Under the hub of a 63 g toy quadcopter, this part encloses the electronics and carries a battery that slides in from the rear. The datum is the hub's centre at floor level, y forward. The frame's underside is at z 25.5. Four 3 mm bosses with 1.1 mm holes end at z 19.8, at x ±11.6, y ±20.8. Four spokes, 11 mm wide, reach down to z 21 along x and y; four arms, flaring to 13.6 mm, reach z 20 on the diagonals. Between them the hub's skirt, 0.8 mm thick, hangs to z 21, its outer face 19.1 mm from the centre at the sides. The battery is 18 mm wide and lies from y -23.4 to 17.5 and z 7.1 to 16.65. Two barbs under it, x 3.2 to 6 on each side, hang 0.8 mm down with their rear faces at y 13.2. They are on a tongue, which a thumb presses in by a key between them, 5 mm wide and 1.5 mm deep. Its plug, 8 mm wide, and 15.4 mm across the two ears in its top 1.5 mm, hangs from the frame at y 18.2 to 22.2, z 9.7 to 14.7, blades rearward. An infrared receiver with a 4 mm lens looks down at x -14.8. Everything stays 4 mm off the floor and survives a 1 m fall. 200,000 a year.

This is a thin box that must guide a battery and hold it in a crash. PP, injection moulded with 0.7 mm walls, suits the volume and the falls.

The outside is a 28.4 x 47 mm box joined with a 40.8 mm drum, notched for spokes, arms and skirt. Four posts take the screws. Their heads seat deep inside, 0.8 mm below the frame's bosses, so a 4 mm screw reaches well into the holes.

The battery's tunnel is 18.4 mm wide, 0.2 mm clear on each side, and open below. Three pairs of rails, 1.1 mm thick, carry the battery, with ramps at their rear ends to lift its nose. The foremost pair reaches in to x 3.2 and ends at y 13.05, just behind the barbs. A wedge under each of these long rails stiffens it and runs out under the floor at x 15; at the rail's middle that leaves 1.7 mm of plain floor before the outer wall. Windows above the rails let the mould's core form them without slides.

A slot that widens upward finds the plug as the housing goes on. The lowest points are at z 5.4.

CAD program (build123d, mm):

```python
"""Lower housing."""

import functools
import math
from build123d import *

WALL = 0.7  # housing and battery case
LEAN = math.tan(math.radians(0.7))  # draft
PLAY = 0.1  # between mouldings that lie in each other
CLEAR_D = 1.6
RING_Z = 25.5
DECK_Z = RING_Z
SPOKE_Z = 21
SPOKE_ROOT = (18.6, 5.5, 27.8, 2.5, 30.3)
ARM_Z = 20
ARM_ROWS = [(19, 6.8, 25.8), (23, 4.9, 25.8), (27, 3.3, 25.6), (31, 2.5, 24.8), (35, 2.2, 24.3), (40, 2.1, 24.2), (45, 2.1, 24.2), (50, 2.1, 24.2)]
BODY_HALF_X, BODY_HALF_Y, BODY_CORNER_R, BODY_R, BODY_Z = 14.2, 23.5, 3, 20.4, 6.4
POST_X, POST_Y, POST_D, POST_Z, POST_BORE_D, POST_TOP = 11.6, 20.8, 4.4, 5.4, 2.9, 19.8
POST_SEAT = 0.8
BAY_HALF, BAY_TOP, BAY_FRONT = 9.2, 16.9, 17.6
RAIL_W, RAIL_L, RAIL_T, RAIL_YS, RAIL_RAMP = 1.3, 6, 1.1, (-14.6, -2), (1.5, 0.6)
LEDGE_X, WEDGE_END_X = 3.2, 15  # the foremost pair of rails reaches in so far, and takes the battery's barbs
ROOF_WINDOW_W, ROOF_WINDOWS, SHUT_OFF = 12, [(-20.5, -9.5), (-7, 2.5), (5, 15.5)], math.tan(math.radians(3))  # from y to y
RECEIVER_X = -14.8
RECEIVER_LENS_D = 4
CASE_Z = BODY_Z + WALL
CASE_TOP = BAY_TOP - 0.25
CASE_FRONT = BAY_FRONT - PLAY
CELL_T = 7.5
CELL_Z = CASE_TOP - WALL - CELL_T
LATCH_Y = 13.2
LATCH_PLAY = 0.15
CONTACT_SIZE = (8, 4, 5)
CONTACT_Z = CELL_Z + CELL_T / 2
CONTACT_BLADE = (0.5, 3.5, 2)
SOCKET_FLANGE = 0.5
SOCKET_Y = CASE_FRONT + PLAY / 2 + SOCKET_FLANGE - CONTACT_SIZE[1] / 2
PLUG_Y = SOCKET_Y + CONTACT_SIZE[1] + PLAY
PLUG_TOP = CONTACT_Z + CONTACT_SIZE[2] / 2
QUARTERS = [Rot(0, 0, 90 * k) for k in range(4)]
DIAGONALS = [Rot(0, 0, 45 + 90 * k) for k in range(4)]  # front right, front left, rear left, rear right


def rounded(width, length, radius, at=(0, 0)):
    def outline(grow):
        with BuildSketch() as sketch, Locations(at):
            if radius:
                RectangleRounded(width + 2 * grow, length + 2 * grow, radius + grow)
            else:
                Rectangle(width + 2 * grow, length + 2 * grow)
        return sketch.sketch

    return outline


def disc(diameter, at=(0, 0)):
    def outline(grow):
        with BuildSketch() as sketch, Locations(at):
            Circle(diameter / 2 + grow)
        return sketch.sketch

    return outline


box_outline = rounded(2 * BODY_HALF_X, 2 * BODY_HALF_Y, BODY_CORNER_R)
drum_outline = disc(2 * BODY_R)
blade_slot = rounded(CONTACT_SIZE[0] + 2 * PLAY, CONTACT_BLADE[1] + 1.2, 0, (0, PLUG_Y - (CONTACT_SIZE[1] + CONTACT_BLADE[1]) / 2 + 0.3))


def tiers(outline, *levels):
    """Sections of one outline at (height, offset), for a loft."""
    return [Pos(0, 0, z) * outline(grow) for z, grow in levels]


def drafted(outline, z0, z1, grow=0.0):
    """The ends of a wall that draws in from z0 toward z1."""
    return tiers(outline, (z0, grow), (z1, grow - LEAN * abs(z1 - z0)))


def post_places():
    return [(sx * POST_X, sy * POST_Y) for sx in (1, -1) for sy in (1, -1)]


def bay_tiers(wall=0.0):
    """The battery's tunnel, open below and at the rear, with rounded upper edges."""
    outline = rounded(2 * BAY_HALF, 2 * BODY_HALF_Y + BAY_FRONT, 1, (0, BAY_FRONT / 2 - BODY_HALF_Y))
    low = BODY_Z - 2
    return tiers(outline, (low, wall + LEAN * (BAY_TOP - low)), (BAY_TOP - 1.1 + 0.2 * wall, wall), (BAY_TOP - 0.35 + 0.7 * wall, 0.7 * wall - 0.3), (BAY_TOP + wall, 0.3 * wall - 0.9))


def rail_rows():
    """(inner edge, middle) of each pair of rails; the last pair ends just behind the battery's barbs."""
    return [*[(BAY_HALF - RAIL_W + 0.15, y) for y in RAIL_YS], (LEDGE_X, LATCH_Y - LATCH_PLAY - RAIL_L / 2)]


def rail_outlines():
    outer = BAY_HALF + RAIL_W
    return [rounded(outer - x, RAIL_L, 0, (side * (outer + x) / 2, y)) for side in (1, -1) for x, y in rail_rows()]


def rail_core(rail):
    return tiers(rail, (CASE_Z, 0.15), (BAY_TOP + WALL, 0.15 + SHUT_OFF * (BAY_TOP - BODY_Z)))


def rail_ramps():
    """What is taken off the rear end of each rail, so that the battery's nose rides up."""
    run, drop = RAIL_RAMP
    with BuildPart() as ramps:
        with BuildSketch(Plane.YZ), Locations(*[(y - RAIL_L / 2, CASE_Z) for _, y in rail_rows()]):
            Polygon((0, 0), (0, -drop), (run, 0), align=None)
        extrude(amount=2 * BAY_HALF, both=True)
        loft(bay_tiers(), ruled=True, mode=Mode.INTERSECT)
    return ramps.part


@functools.cache
def housing_room():
    """Inside the lower housing, round the battery's tunnel and the four corner posts."""
    floor = BODY_Z + WALL
    with BuildPart() as room:
        for outline in (box_outline, drum_outline):
            loft(drafted(outline, DECK_Z, floor, -WALL), ruled=True)
        loft(bay_tiers(WALL), ruled=True, mode=Mode.SUBTRACT)
        for side in (1, -1):  # webs tie the tunnel to the front posts
            loft(drafted(disc(1.8, (side * (BAY_HALF + 0.3), BAY_FRONT + 0.4)), BODY_Z, BAY_TOP + WALL / 2), ruled=True, mode=Mode.SUBTRACT)
        for x, y in post_places():
            loft(drafted(rounded(POST_D + 2, POST_D + 2, 0.6, (x + math.copysign(1, x), y + math.copysign(1, y))), BODY_Z, POST_TOP, 0.2), ruled=True, mode=Mode.SUBTRACT)
    return room.part


def blade_slot_tiers():
    """Widens upward, so that it finds the plug as the housing goes on."""
    return tiers(blade_slot, (CONTACT_Z - CONTACT_SIZE[2] / 2 - 2 * PLAY, PLAY), (BAY_TOP + WALL, 0.55))


def arm_plan(grow):
    """Round an arm's flared root."""
    edge = [(15, ARM_ROWS[0][1]), *[(x, half) for x, half, _ in ARM_ROWS[:4]]]
    with BuildSketch() as plan:
        Polygon(*[(x, -y - 1.2 * grow) for x, y in edge], *[(x, y + 1.2 * grow) for x, y in edge[::-1]], align=None)
    return plan.sketch


floor = BODY_Z + WALL
with BuildPart() as housing:
    for outline in (box_outline, drum_outline):
        loft(drafted(outline, DECK_Z, BODY_Z), ruled=True)
    for place in post_places():
        loft(tiers(disc(POST_D, place), (BODY_Z, 0), (POST_Z + 0.2, -0.02), (POST_Z, -0.1)), ruled=True)
    add(housing_room(), mode=Mode.SUBTRACT)
    loft(bay_tiers(), ruled=True, mode=Mode.SUBTRACT)
    # notches for the spokes and the arms
    for place, width in zip(QUARTERS, (2 * BAY_HALF, 2 * SPOKE_ROOT[1]) * 2):  # at the sides the hub's skirt fills the notch
        loft([place * s for s in drafted(rounded(10, width, 0, (SPOKE_ROOT[0] + 3, 0)), DECK_Z, SPOKE_Z - 0.05, 2 * PLAY)], ruled=True, mode=Mode.SUBTRACT)
    for place in DIAGONALS:
        loft([place * s for s in drafted(arm_plan, DECK_Z, ARM_Z - 0.05, 2 * PLAY)], ruled=True, mode=Mode.SUBTRACT)
    # screws
    for place in post_places():
        loft(drafted(disc(POST_BORE_D, place), POST_Z, POST_TOP - POST_SEAT, 0.15), ruled=True, mode=Mode.SUBTRACT)
    with Locations(*[(x, y, POST_TOP) for x, y in post_places()]):
        Hole(CLEAR_D / 2, 2)
    # three pairs of rails carry the battery; the windows over them let the mould through
    for rail in rail_outlines():
        loft(rail_core(rail), ruled=True, mode=Mode.SUBTRACT)
        extrude(Pos(0, 0, CASE_Z) * rail(0), amount=RAIL_T, dir=(0, 0, -1))
    add(rail_ramps(), mode=Mode.SUBTRACT)
    # a wedge under each of the foremost rails stiffens it, and runs out under the floor toward the outer wall
    wedge = [(LEDGE_X, CASE_Z - RAIL_T), (BAY_HALF, POST_Z), (BAY_HALF + RAIL_W, POST_Z), (WEDGE_END_X, BODY_Z), (LEDGE_X, BODY_Z)]
    with BuildSketch(Plane.XZ.offset(-rail_rows()[-1][1])):
        Polygon(*wedge, align=None)
        mirror(about=Plane.YZ)
    extrude(amount=RAIL_L / 2, both=True)
    # windows in the tunnel's roof save mass
    with BuildSketch(Plane.XY.offset(BAY_TOP)):
        for start, end in ROOF_WINDOWS:
            with Locations((0, (start + end) / 2)):
                RectangleRounded(ROOF_WINDOW_W, end - start, 1)
    extrude(amount=WALL, mode=Mode.SUBTRACT)
    # a rib closes under and behind the battery plug, whose blades pass through the slot
    seat, plug = CONTACT_Z - CONTACT_SIZE[2] / 2 - 2 * PLAY, rounded(*CONTACT_SIZE[:2], 0, (0, PLUG_Y))
    loft(drafted(rounded(1, CONTACT_SIZE[1] + 2 * WALL, 0, (0, PLUG_Y + 0.4)), floor, PLUG_TOP), ruled=True)
    loft(tiers(plug, (seat, 1.5 * PLAY), (PLUG_TOP - 1.5, 2 * PLAY), (PLUG_TOP, 0.45)), ruled=True, mode=Mode.SUBTRACT)
    loft(blade_slot_tiers(), ruled=True, mode=Mode.SUBTRACT)
    # the window for the infrared receiver
    with Locations((RECEIVER_X, 0, floor)):
        Hole(RECEIVER_LENS_D / 2 + 2 * PLAY, WALL)

result = housing.part
```
